One of two uprights that hold a desk robot's upper arm on its turntable; this one passes on all the shoulder's torque. Datum: shoulder axis, x to the rear, y up; z from the arm's mid-plane.

- Actuator output at z 31: bore 20, 2 deep; six M3 threads on a 27 circle (30° and every 60°), 5.3 deep; three 3 mm dowels on that circle (0°, 120°, 240°), 3.5 proud.
- The output lies inside a 37 hole in the arm's cover. The cover's side, at z 35, turns past this piece.
- Turntable: top at y -34, free from x 0 to 38 and z 36 to 43. M4 screws come up at x 10.6 and 27.8, 7 mm proud; 3 mm dowels at x 3.5 and 34.5 stand 4 proud. All are at z 39.5.
- Peak torque 60 N m, either way.
- Nothing may stick out beyond z 43.
- 400 a year.

All 60 N m go in at a 27 mm circle and out through a foot 38 long. Tipping on the foot's edge, the farther M4 screw feels about 1.9 kN. I make the cheek from 7075, which gives those threads, 8.2 deep, and the dowel holes a good margin.

The plate is 7 thick, from z 36 to 43, which leaves 1 mm to the turning cover. A 35 mm boss reaches through the cover's hole to the output, with 1 mm all round. Three dowels share the torque at 1.5 kN each, or 141 MPa on 3.5 of length. They also centre the joint, and enter before the spigot, which is only 1.5 long; so the spigot is 19.8 and stays free in the bore.

From the round top of 17.5 radius the sides run by tangents to the foot. The six M3 heads are countersunk flush. A 16 mm hollow from inside saves weight and leaves the outer face closed, 2.5 thick. Spigot, dowel holes and outline are milled in one set-up, the foot's holes in a jig.

The part in FreeCAD (millimetres):

```python
"""Drive cheek. The brief counts z outward from the arm's mid-plane; here the last step mirrors the cheek to its true side, with the output's face at z = -31 and the outer face at z = -43."""

import math
import FreeCAD as App
import Part
from FreeCAD import Vector

J2_X, J2_Z = -20, 118
PITCH = {2: 0.4, 2.5: 0.45, 3: 0.5, 4: 0.7}
CLEAR = {2: 2.4, 2.5: 2.9, 3: 3.4, 4: 4.5}
SUNK = 2.24
LEAD_IN = 0.4
DOWEL_SLIP = 3.02
OUT_R = 13.5
SIZES = {"short": (8, 10, 0), "yaw": (10, 10, 0), "medium": (16, 10, 0), "long": (18, 14, 0), "paired": (16, 10, 11)}  # lengths of gear set and stator stack, and what a pair of output bearings adds
OUT_D = 35
OUT_PROUD = 1
PILOT_D = 20
PILOT_H = 1.5
HOLLOW_D = 16
PILOT_FREE = 0.2  # where three dowels centre the joint, the spigot stays free in the output's bore
TABLE_TOP = 84
TABLE_X = (-20, 18)
CHEEK_IN = 36
CHEEK_OUT = 43
CHEEK_R = 17.5
CHEEK_SCREWS, CHEEK_TAP, CHEEK_DOWELS = (-9.4, 7.8), 8.2, (-16.5, 14.5)
UP, DOWN, BACK = Vector(0, 0, 1), Vector(0, 0, -1), Vector(0, 1, 0)


def polar(r, angles, z):
    return [Vector(r * math.cos(math.radians(a)), r * math.sin(math.radians(a)), z) for a in angles]


def length(size):
    return 28 + sum(SIZES[size])


LONG_HALF = length("long") / 2


def holes(places, way, d, depth):
    return [Part.makeCylinder(d / 2, depth, p, way) for p in places]


def tapped(places, way, d, depth):
    """A blind thread, with its core hole three pitches deeper."""
    return holes(places, way, d, depth) + holes(places, way, d - PITCH[d], depth + 3 * PITCH[d])


def reamed(places, way, d, depth):
    """A blind fit, with its drilled hole a little deeper."""
    return holes(places, way, d, depth) + holes(places, way, round(d - 0.2, 1), depth + 0.6)


def countersunk(places, way, d, depth):
    sinks = [Part.makeCone(SUNK * d / 2, CLEAR[d] / 2, (SUNK * d - CLEAR[d]) / 2, p, way) for p in places]
    return holes(places, way, CLEAR[d], depth) + sinks


def turned(outline):
    """Revolves (diameter, z) points about z."""
    points = [Vector(d / 2, 0, z) for d, z in outline]
    half = Part.Face(Part.makePolygon(points + points[:1]))
    return half.revolve(Vector(0, 0, 0), UP, 360)


def output_pilot(z, way):
    """On the face at z that an output flange meets: the spigot, which points along way."""
    d = PILOT_D - PILOT_FREE
    return turned([(0, z), (d, z), (d, z + way * (PILOT_H - LEAD_IN)), (d - 2 * LEAD_IN, z + way * PILOT_H), (0, z + way * PILOT_H)])


def tangent(point, r, way):
    """The angle at which a line from the point touches the circle r about the origin."""
    return math.degrees(math.atan2(point[1], point[0]) + way * math.acos(r / math.hypot(*point)))


def paddle(r, points, z):
    """A round end about the z axis, joined by tangents to corners that run anticlockwise."""
    first, last = tangent(points[0], r, -1), tangent(points[-1], r, 1)
    start, end = polar(r, (first, last), z)
    round_end = Part.makeCircle(r, Vector(0, 0, z), UP, last, first + 360)
    sides = Part.makePolygon([start] + [Vector(x, y, z) for x, y in points] + [end])
    return Part.Face(Part.Wire([round_end] + sides.Edges))


CHEEK_MID = (CHEEK_IN + CHEEK_OUT) / 2
CHEEK_FOOT = TABLE_TOP - J2_Z
CHEEK_CORNERS = [(TABLE_X[0] - J2_X, CHEEK_FOOT + 7), (TABLE_X[0] - J2_X, CHEEK_FOOT), (TABLE_X[1] - J2_X, CHEEK_FOOT), (TABLE_X[1] - J2_X, CHEEK_FOOT + 9)]


def cheek_feet(z, places):
    return [Vector(x - J2_X, CHEEK_FOOT, z) for x in places]


def cheek():
    blank = paddle(CHEEK_R, CHEEK_CORNERS, CHEEK_IN).extrude(Vector(0, 0, CHEEK_OUT - CHEEK_IN))
    throat = Vector(*CHEEK_CORNERS[0], CHEEK_MID)
    blank = blank.makeFillet(6, [e for e in blank.Edges if e.CenterOfMass.distanceToPoint(throat) < 0.01])
    cuts = tapped(cheek_feet(CHEEK_MID, CHEEK_SCREWS), BACK, 4, CHEEK_TAP)
    cuts += holes(cheek_feet(CHEEK_MID, CHEEK_DOWELS), BACK, DOWEL_SLIP, 5)
    return blank.cut(cuts)


face, part = LONG_HALF + OUT_PROUD, cheek()
rim = [e for e in part.Edges if e.CenterOfMass.z > CHEEK_OUT - 0.01 and e.CenterOfMass.y > CHEEK_FOOT + 1]
part = part.makeChamfer(0.6, rim)
part = part.fuse(Part.makeCylinder(OUT_D / 2, CHEEK_IN - face, Vector(0, 0, face))).removeSplitter()
part = part.fuse(output_pilot(face, -1)).removeSplitter()

cuts = reamed(polar(OUT_R, (0, 120, 240), face), UP, DOWEL_SLIP, 4.5)
cuts.append(Part.makeCylinder(HOLLOW_D / 2, CHEEK_OUT - 2.5 - (face - PILOT_H), Vector(0, 0, face - PILOT_H)))
cuts += countersunk(polar(OUT_R, range(30, 360, 60), CHEEK_OUT), DOWN, 3, CHEEK_OUT - face)
part = part.cut(cuts)

result = part.mirror(Vector(0, 0, 0), UP)
Part.show(result)
```
